This face of a fingertip oximeter closes the upper shell over the display. The user squeezes its rear end with the thumb to open the clip.

Datum: the joint with the shell, x forward from the middle, z up.
- Shell rim: 57.7 × 31.7 mm, with a lip 0.6 mm high set 1.05 mm in.
- Shell floor: underside at z −4.8; four openings 3.4 mm long at x −20 and 13.5, outer edges at |y| 13.6.
- Board, 47 × 23.4 mm, top at z −0.6: hold it down against a rubber part squeezed 0.3 mm.
- Display 28 × 20 mm at x −3, face at z 4.4; lamp at x 13, y −8.
- Button: 9.6 mm wide, x 14.5 to 22.8, with a flange below.
- Domed lens, 1.1 mm thick, 27 mm wide, x −24 to 25.4, top at z 7.9; tab 3.5 × 1 mm below its rear edge.
- Thumb: 4 N in use, 70 N at worst. No screws. 300,000 a year.

With screws ruled out, four hooks hold the cover. They reach down through the shell's openings, bend 0.4 mm and catch under the floor. ABS allows that bend, and a polished mould gives the show face directly.

A skirt 0.9 mm thick overlaps the shell's lip, so the joint hides the gap and locates the cover. Four posts of 1.6 mm, at x ±22.2 and y ±8, press on the board and keep the rubber squeezed.

The lens lies in a recess whose floor follows its dome. A raised rim round it guards its edge. The floor is open over the display, the lamp and the button, and has a slot for the lens's tab. The rest of it, 1.1 mm thick, carries the lens and traps the button's flange.

At the rear stands a ridge for the thumb, whose top slopes 16° down toward the lens. It shows where to squeeze and keeps the thumb off the lens. It is hollow below, so that the show face doesn't sink. A hollow under only its middle 11 mm would leave the ends solid and over 3 mm thick, about twice the walls round them. So a slot 0.6 mm wide runs on under both ends, to 2 mm from their tips, and brings them down to about 2 mm, no thicker than the middle. The ridge narrows there and the lens's rim is close, which leaves no room for a wider slot.

CAD program (CadQuery, mm):

```python
"""Top cover. Heights are measured from the underside of the closed clip's lower jaw, so the joint with the shell lies at z = 27."""

import cadquery as cq
from math import hypot, radians, sqrt, tan

LENGTH, WIDTH, WALL, PLATE = 58, 32, 1.4, 1.1
NOSE_R = 30
NOSE_CORNER = 12.5
TAIL_R = 50
UPPER_CORNER = 7
SEAM, RIM, SHOULDER, CROWN = 17.7, 27, 31.5, 34.9  # heights of the jaws' seam, the cover's rim and shoulder, and the lens
TAPER = 1
DRAFT = 0.6
EDGE_R = 0.4
INNER_R = 0.3
PLAY = 0.1
FIT = 0.15
BED = 4.5
RIM_WALL, SKIRT, LIP_H = 1.7, 0.9, 0.6  # the stepped joint under the cover
FLOOR = SEAM + BED
RIM_INSET = (RIM - SEAM) * tan(radians(TAPER))
CAP_Y = 15
CROWN_ACROSS, CROWN_ALONG, LENS_T, SHOULDER_R, BLEND_R, CEILING = 50, 230, 1.1, 1.5, 0.5, 30.2
LENS_EDGE = [(-20.8, 0), (-24.1, 11.2), (-20.1, 13.5), (-17.3, 12.6), (-3, 12.1), (15, 13), (17.4, 13.8), (21.7, 12.2), (21.6, 10.2), (25.5, 0)]
LENS_CORNER, BEZEL, BEZEL_FLARE = 0.6, 0.7, (1.6, 0.7, 0.7, 0.8, 0.8, 0.8, 0.7, 0.7, 0.8, 0.75)  # the flare at each point of the edge
GATE_TAB_W, GATE_TAB_T, GATE_TAB_Z, GATE_TAB_DRAFT = 3.5, 1, 31.1, 3  # the lens is gated on the end of a tab, which hangs free under the cover
GATE_TAB_X = LENS_EDGE[0][0] + FIT + GATE_TAB_T
RIDGE_REAR, RIDGE_FRONT, RIDGE_TIP, RIDGE_TIP_R, RIDGE_Z, RIDGE_SLOPE = -28.4, -23.5, (-26.4, 11), 0.8, 32.8, 16
BUTTON_X, BUTTON_W, BUTTON_EDGE = 18.7, 9.6, (-4.2, -3.9, 2, 4.1)  # about its middle: rear edge, rear corners, front corners, tip
BUTTON_PLAY = 0.2
LAMP_X, LAMP_Y, LAMP_D = 13, -8, 3  # the low-battery lamp shines through the lens here
HOOK_X, HOOK_W, HOOK_Y, HOOK_T, BARB, BARB_H, BARB_BACK = (-20, 13.5), 3, 13.5, 0.9, 0.5, 1.4, 0.2
BOARD_T = 1
BOARD_Z = 25.4
BOARD_TOP = BOARD_Z + BOARD_T
POST_X = 22.2
POST_Y = 8
POST_D = 1.6
DISPLAY_X = -3
DISPLAY_L = 28
DISPLAY_W = 20


def outline(inset, corner):
    """The body seen from above, with that radius at its rear corners."""
    half = WIDTH / 2 - inset
    nose, tail = [LENGTH / 2 - r + sqrt((r - inset) ** 2 - half**2) for r in (NOSE_R, TAIL_R)]
    return (
        cq.Sketch()
        .arc((nose, -half), (LENGTH / 2 - inset, 0.0), (nose, half))
        .segment((nose, half), (-tail, half))
        .arc((-tail, half), (inset - LENGTH / 2, 0.0), (-tail, -half))
        .segment((-tail, -half), (nose, -half))
        .assemble()
        .vertices("<X")
        .fillet(corner - inset)
        .reset()
        .vertices(">X")
        .fillet(NOSE_CORNER - inset)
        .reset()
    )


def drafted(sketch, root, tip, angle=DRAFT):
    """The sketch drawn up from one height to another, narrowing as it goes."""
    return cq.Workplane("XY", origin=(0, 0, root)).placeSketch(sketch).extrude(tip - root, taper=angle)


def rib(x0, x1, y0, y1, root, tip, angle=DRAFT):
    length, width = abs(x1 - x0), abs(y1 - y0)
    narrowing = 2 * abs(tip - root) * tan(radians(angle))
    return (
        cq.Workplane("XY", origin=((x0 + x1) / 2, (y0 + y1) / 2, root))
        .rect(length, width)
        .workplane(offset=tip - root)
        .rect(length - narrowing, width - narrowing)
        .loft(ruled=True)
    )


def post(x, y, d, root, tip, angle=DRAFT):
    return cq.Workplane("XY", origin=(x, y, root)).circle(d / 2).extrude(tip - root, taper=angle)


def rounded(room):
    """The room with the corners round its ceiling filleted."""
    return room.faces(">Z").edges().fillet(INNER_R)


def both_sides(shape):
    return shape.union(shape.mirror("XZ", (0, 0, 0)))


def hook(x, y, width, catch, root):
    """A snap arm that hangs from root with its outer face at y; the barb's sloping back takes up the scatter of the catch's height."""
    return (
        cq.Workplane("YZ", origin=(x, 0, 0))
        .moveTo(y - HOOK_T, catch - BARB_H)
        .lineTo(y - PLAY, catch - BARB_H)
        .lineTo(y + BARB, catch - 2 * BARB_BACK)
        .lineTo(y + BARB, catch - BARB_BACK)
        .lineTo(y, catch)
        .lineTo(y, root)
        .lineTo(y - HOOK_T - PLAY, root)
        .close()
        .extrude(width / 2, both=True)
        .intersect(rib(x - width / 2, x + width / 2, 0, WIDTH, root, 0))
    )


def crown(x, y):
    """The height of the lens's face."""
    return CROWN - x * x / (2 * CROWN_ALONG) - y * y / (2 * CROWN_ACROSS)


def dome(drop=0):
    """All that lies under the lens's crown, lowered by drop."""
    y, axis_z = WIDTH / 2 + 2, CROWN - CROWN_ALONG
    top, sag = CROWN - drop, CROWN - crown(0, y)
    return (
        cq.Workplane("YZ")
        .moveTo(-y, top - sag)
        .bezier([(0, top + sag), (y, top - sag)], includeCurrent=True)
        .lineTo(y, SEAM)
        .lineTo(-y, SEAM)
        .close()
        .revolve(18, (0, axis_z, 0), (1, axis_z, 0))
        .rotate((0, 0, axis_z), (0, 1, axis_z), -9)
    )


def lens_outline(edge=LENS_EDGE, corner=LENS_CORNER):
    """Hollow at the rear and sides, round at the front, with a lug at each corner."""
    far = [(x, -y) for x, y in edge]
    return (
        cq.Sketch()
        .segment(edge[1], edge[2])
        .segment(edge[2], edge[3])
        .arc(edge[3], edge[4], edge[5])
        .segment(edge[5], edge[6])
        .segment(edge[6], edge[7])
        .segment(edge[7], edge[8])
        .arc(edge[8], edge[9], far[8])
        .segment(far[8], far[7])
        .segment(far[7], far[6])
        .segment(far[6], far[5])
        .arc(far[5], far[4], far[3])
        .segment(far[3], far[2])
        .segment(far[2], far[1])
        .arc(far[1], edge[0], edge[1])
        .assemble()
        .vertices()
        .fillet(corner)
        .reset()
    )


def lens_seat(grow=0):
    """All that lies under the lens, less the room for the tab at its rear edge."""
    half = GATE_TAB_W / 2 + grow
    return dome(LENS_T).cut(rib(-LENGTH, GATE_TAB_X + grow, -half, half, GATE_TAB_Z, CROWN, -GATE_TAB_DRAFT))


def bezel():
    """The raised rim round the lens, which flares down to the shoulder."""
    sections = []
    for z in (CEILING + 0.3, CROWN + PLAY):
        edge = []
        for (x, y), flare in zip(LENS_EDGE, BEZEL_FLARE):
            scale = 1 + (BEZEL + flare * (crown(x, y) - z)) / hypot(x, y)
            edge.append((x * scale, y * scale))
        sections.append(lens_outline(edge, 2 * LENS_CORNER).moved(cq.Location(cq.Vector(0, 0, z))))
    rim = cq.Workplane("XY").placeSketch(*sections).loft(ruled=True).intersect(dome())
    return rim.faces(">Z").edges().fillet(BLEND_R)


def ridge():
    """The thumb ridge: an eye-shaped pad whose top slopes toward the lens."""
    x, y = RIDGE_TIP
    rear, front = x - RIDGE_TIP_R, x + RIDGE_TIP_R
    plan = (
        cq.Sketch()
        .arc((rear, -y), (RIDGE_REAR, 0), (rear, y))
        .segment((rear, y), (front, y))
        .arc((front, y), (RIDGE_FRONT, 0), (front, -y))
        .segment((front, -y), (rear, -y))
        .assemble()
        .vertices()
        .fillet(RIDGE_TIP_R - PLAY)
        .reset()
    )
    above = (
        cq.Workplane("XY")
        .box(WIDTH, WIDTH, WIDTH, centered=(True, True, False))
        .rotate((0, 0, 0), (0, 1, 0), RIDGE_SLOPE)
        .translate((RIDGE_FRONT, 0, RIDGE_Z))
    )
    pad = drafted(plan, CEILING + 0.2, CROWN, TAPER).cut(above)
    return pad.faces(">Z").edges().fillet(EDGE_R)


def button_outline(grow):
    """A shield."""
    (rear, heel, toe, tip), half = [BUTTON_X + x for x in BUTTON_EDGE], BUTTON_W / 2
    shield = (
        cq.Workplane("XY")
        .moveTo(heel, -half)
        .threePointArc((rear, 0), (heel, half))
        .lineTo(toe, half)
        .threePointArc((tip, 0), (toe, -half))
        .close()
        .val()
    )
    shield = shield.fillet2D(1.2, shield.Vertices())
    return cq.Sketch().face(shield.offset2D(grow)[0])


def cover_room():
    """The hollow under the cover."""
    rebate = drafted(outline(RIM_INSET + SKIRT, UPPER_CORNER), RIM, RIM + LIP_H + PLAY)
    vault = drafted(outline(3 * WALL, UPPER_CORNER), RIM, CROWN).intersect(dome(LENS_T + PLATE))
    skirt = rounded(drafted(outline(RIM_INSET + RIM_WALL, UPPER_CORNER), RIM, CEILING))
    under_ridge = rounded(rib(RIDGE_REAR + RIM_WALL, RIDGE_FRONT - 0.5, -RIDGE_TIP[1] / 2, RIDGE_TIP[1] / 2, RIM, SHOULDER + PLAY))
    x, y = RIDGE_TIP
    under_tips = rib(x + 0.2, x + 0.9, 2 - y, y - 2, RIM, SHOULDER + 0.5)  # a narrow slot, since the lens's rim is close to the ridge's ends
    return [rebate, vault, skirt, under_ridge, under_tips]


def blended(body, raised):
    """The body with the raised part on it, and a fillet along the line where they meet."""
    edges = cq.Compound.makeCompound(body.edges().vals() + raised.edges().vals())

    def is_new(edge):
        return cq.Vertex.makeVertex(*edge.positionAt(0.5).toTuple()).distance(edges) > 0.001

    return body.union(raised).edges().filter(is_new).fillet(BLEND_R)


def make_top_cover():
    cover = drafted(outline(RIM_INSET, UPPER_CORNER), RIM, SHOULDER, TAPER)
    cover = cover.faces(">Z").edges().fillet(SHOULDER_R)
    for raised in (bezel, ridge):
        cover = blended(cover, raised())
    cover = cover.cut(drafted(lens_outline(), CEILING, CROWN + 1, 0).cut(lens_seat(INNER_R)))
    for room in cover_room():
        cover = cover.cut(room)

    display = (
        cq.Workplane("XY", origin=(DISPLAY_X, 0, RIM))
        .rect(DISPLAY_L + 1, DISPLAY_W + 1)
        .extrude(CROWN - RIM)
        .edges("|Z")
        .fillet(0.8)
    )
    lamp = cq.Workplane("XY", origin=(LAMP_X - LAMP_D / 2, LAMP_Y, RIM)).slot2D(2 * LAMP_D, LAMP_D).extrude(CROWN - RIM)
    button = drafted(button_outline(BUTTON_PLAY), RIM, CROWN, 0)
    cover = cover.cut(display).cut(lamp).cut(button)

    # Posts that clamp the board on its ribs and against the squeezed rubber part, and hooks that catch under the upper shell's floor
    for x in (POST_X, -POST_X):
        cover = cover.union(both_sides(post(x, POST_Y, POST_D, SHOULDER - 0.4, BOARD_TOP)))
    for x in HOOK_X:
        web = (
            cq.Workplane("YZ", origin=(x, 0, 0))
            .moveTo(HOOK_Y, RIM)
            .lineTo(HOOK_Y + BARB, RIM)
            .lineTo(HOOK_Y + BARB, RIM + LIP_H + PLAY)
            .lineTo(CAP_Y, RIM + LIP_H + PLAY)
            .lineTo(CAP_Y, CEILING)
            .lineTo(HOOK_Y, CEILING)
            .close()
            .extrude(HOOK_W, both=True)
            .intersect(rib(x - HOOK_W / 2, x + HOOK_W / 2, 0, WIDTH, CEILING, SEAM))
        )
        cover = cover.union(both_sides(hook(x, HOOK_Y, HOOK_W, FLOOR, CEILING))).union(both_sides(web))
    return cover


result = make_top_cover()
```
